Two of these sit side by side in the wedge between the upper and lower leaf of a prosthetic foot and soften each heel strike, so 50 are needed a year. Measured forward from the lower leaf's heel end and up from the floor, the lower leaf's top face is 4.7 mm high at 0 and rises 4.5° forward, while the upper leaf's underside is 19.3 mm high at 30 mm, falls 6° ahead of that point and rises 17° behind it, up to the leaf's end at 12 mm. A 14 mm wide notch along the centre line must stay open for a moving screw, which leaves the strip from 7 to 20 mm on each side, and a hard landing on dry, dusty ground puts about 1,500 N on each piece.

The job is to fill a wedge and give a little under 1,500 N. Hard NBR sheet does this, and at 50 a year a mould would not pay. I lay the wedge on its side: its sloping faces then become cut edges, so a water jet cuts the whole profile from 12 mm sheet, and 12 mm fits the 13 mm strip. A laser would char rubber this thick and leave soot on the edges that are to be glued.

The lower face runs from 15 to 46 mm, 31 mm long. The height grows from about 9 mm in front to nearly 17 mm at the rear, following both leaves, to which it is glued. The upper face is the shorter one, at 27 mm, so the pressure there is 1,500 / (12 × 27) = 4.6 MPa. The rear face leans forward by 13°.

CAD program (CadQuery, mm):

```python
"""Heel cushion, lying on its side: X runs forward from 66 mm ahead of the lower leaf's heel end, Y up from the floor, Z across the foot.

The keel is the upper leaf, the heel the lower one.
"""

from math import atan2, cos, degrees, dist, radians, sin
import cadquery as cq

ANKLE = (-12.5, 45)
FOOT_SLOPE = 6  # degrees by which the keel falls toward the toe
KEEL_T = 11
TAIL_T = 7
HEEL_T, HEEL_END_T = 4, 4.5  # it grows to 6.4 under the cushions: a strike on its end gives 140 MPa for each kN
KEEL_DROP = 17  # ankle axis to the keel's upper face
TAIL_X, TAIL_KNEE_X = -54, -36
HEEL_X = -66
HEEL_SLOPE = 4.5
TAIL_KNEE_R = 30
CUSHION_X, CUSHION_T, CUSHION_RAKE = (-51, -20), 12, 5  # a pad under each prong of the tail, its rear face raked forward


def step(start, angle, length):
    return (start[0] + length * cos(radians(angle)), start[1] + length * sin(radians(angle)))


def heading(a, b):
    return degrees(atan2(b[1] - a[1], b[0] - a[0]))


def meet(a, angle_a, b, angle_b):
    """Where two lines cross."""
    return step(a, angle_a, dist(a, b) * sin(radians(angle_b - heading(a, b))) / sin(radians(angle_b - angle_a)))


def on_keel(along, above):
    return step(step(ANKLE, -FOOT_SLOPE, along), 90 - FOOT_SLOPE, above)


def at_x(point, angle, x):
    return meet(point, angle, (x, point[1] + 1), 90)


KEEL_UNDER = -KEEL_DROP - KEEL_T
HEEL_TOP = ((HEEL_X - 2, HEEL_END_T), HEEL_SLOPE)

# The keel's underside bends up to the thinner tail at the knee
tail = step(at_x(on_keel(0, -KEEL_DROP), -FOOT_SLOPE, TAIL_X - 2), -90, TAIL_T)
knee = at_x(on_keel(0, KEEL_UNDER), -FOOT_SLOPE, TAIL_KNEE_X)

# The rear face runs from mid-heel to mid-keel
rear_x, front_x = CUSHION_X
rear_low = step(at_x(*HEEL_TOP, rear_x), -90, HEEL_T / 2)
rear_high = at_x(on_keel(0, KEEL_UNDER + KEEL_T / 2), -FOOT_SLOPE, rear_x + CUSHION_RAKE)
rear = (rear_low, heading(rear_low, rear_high))

cushion = (
    cq.Workplane("XY")
    .polyline([
        meet(*rear, *HEEL_TOP),
        at_x(*HEEL_TOP, front_x),
        at_x(on_keel(0, KEEL_UNDER), -FOOT_SLOPE, front_x),
        knee,
        meet(*rear, knee, heading(tail, knee)),
    ])
    .close()
    .extrude(CUSHION_T)
    .edges("|Z")
    .edges(cq.selectors.NearestToPointSelector((*knee, CUSHION_T / 2)))
    .fillet(TAIL_KNEE_R)
)

result = cushion
```
